We need the cross shaft that joins the two front wheels of a 10.4 kg lawn machine and makes them rise and fall together.

All distances are from the machine's centre plane, the same on both sides. A 3 mm steel crank plate has its inner face at 243.5 mm. Its hole is 12.3 mm across, with two flats 9.1 mm apart. Outside the plate sits a wheel bush, 35.5 mm long with an 8.15 mm bore, then a 1.6 mm washer and an M8 locknut up to 9.2 mm high. A wheel cover stands at 295 mm. Between the plates the shaft passes slots 13.6 mm wide.

Only one plate is latched, so the shaft must carry the other wheel's torque across. Worst case is 120 N on one wheel, 278.5 mm from centre, with a crank arm of 65 mm. Wet grass and soil. 60,000 a year.

The shaft works in torsion and bending between the plates and in bending alone outside them. The torque is 120 × 65 = 7.8 N m, which gives 23 MPa in a 12 mm bar. The wheel's load, 33.5 mm outside the middle of its plate, also bends that bar with 4.0 N m, or 24 MPa, which fades to nothing at the other plate. Together they make an equivalent stress of 46 MPa. Outside the plate the load stands 32 mm off, so the 8 mm journal sees 3.8 N m, or 76 MPa. Free-cutting steel 11SMnPb30 carries both and turns cleanly; zinc plating keeps off rust.

Two flats, 9 mm apart, are milled at each end and key the plates. They start at 243.5 mm, which leaves a shoulder for the plate to seat on. The 12 mm section ends at 246 mm, half a millimetre inside the plate's outer face, so the nut clamps the plate through the bush and not the shaft's own step. The ends reach 294 mm, enough to fill the locknut and still clear the cover, with a 1 mm chamfer to start the nut.

The part in OpenSCAD (millimetres):

```openscad
// Axle.

$fn = 96;

PLATE_X = 243.5;
PLATE_T = 3;
AXLE_D = 12;
AXLE_FLATS = 9;
JOURNAL_D = 8;
AXLE_END = 294;
SIDES = [-1, 1];

AXLE_SHOULDER = PLATE_X + PLATE_T - 0.5;
CHAMFER = 1;

module journals() {
    hull() {
        cylinder(h = 2 * (AXLE_END - CHAMFER), d = JOURNAL_D, center = true);
        cylinder(h = 2 * AXLE_END, d = JOURNAL_D - 2 * CHAMFER, center = true);
    }
}

module flats() {
    for (y = SIDES)
        translate([0, y * (AXLE_FLATS + 10) / 2, (PLATE_X + AXLE_SHOULDER + 1) / 2])
            cube([20, 10, AXLE_SHOULDER + 1 - PLATE_X], center = true);
}

module axle() {
    difference() {
        union() {
            cylinder(h = 2 * AXLE_SHOULDER, d = AXLE_D, center = true);
            journals();
        }
        flats();
        mirror([0, 0, 1]) flats();
    }
}

axle();
```
